- Each finger of a small robot gripper is guided by a crank and two of these links, one above and one below it. Together they keep the finger parallel.
- Pivot centres: 34 apart, the same as the crank's.
- Each pivot is a fixed steel journal, 4.43 across and 2.3 long, between a shoulder 6 across and a screw head or nut. The link must turn freely on it with little play.
- Load: up to 130 N along the link with the gripper stalled, mostly as a pull.
- Swings through about 70°, thousands of times a year, dry and without upkeep.
- 8,000 a year.

The journal's length sets the thickness: 2 mm sheet leaves 0.3 mm of end play, enough for sheet tolerance and coating.

At 8,000 a year one small flat shape earns a die, so the link is pierced and blanked from 5052-H32. A punched hole is no bearing, though. The pivots are pierced at 4 mm and reamed to 4.5 mm, which leaves 0.07 mm on the journal before coating. Hard anodising gives the soft aluminium a surface that can run on steel.

The ends are 8 mm across. Beside the hole that leaves 3.5 x 2 = 7 mm², and 130 N makes 19 MPa. The waist is 5 mm wide and blends into the ends with 4 mm radii. Both ends are alike and both faces flat, so the link can't be fitted the wrong way round.

CAD program (CadQuery, mm):

```python
"""Follower link."""

import cadquery as cq

THICK = 2  # sheet
CRANK_L = 34
LINK_END = 4
LINK_W = 5
JOURNAL_BORE = 4.5
LINK_PIVOTS = [(0, 0), (0, CRANK_L)]
hole = JOURNAL_BORE

link = (
    cq.Workplane("XY")
    .moveTo(0, CRANK_L / 2)
    .rect(LINK_W, CRANK_L)
    .extrude(THICK)
    .pushPoints(LINK_PIVOTS)
    .circle(LINK_END)
    .extrude(THICK)
    .edges("|Z")
    .filter(lambda e: abs(abs(e.Center().x) - LINK_W / 2) < 0.01)
    .fillet(4)
    .faces(">Z")
    .workplane(origin=(0, 0, 0))
    .pushPoints(LINK_PIVOTS)
    .hole(hole)
)

result = link
```
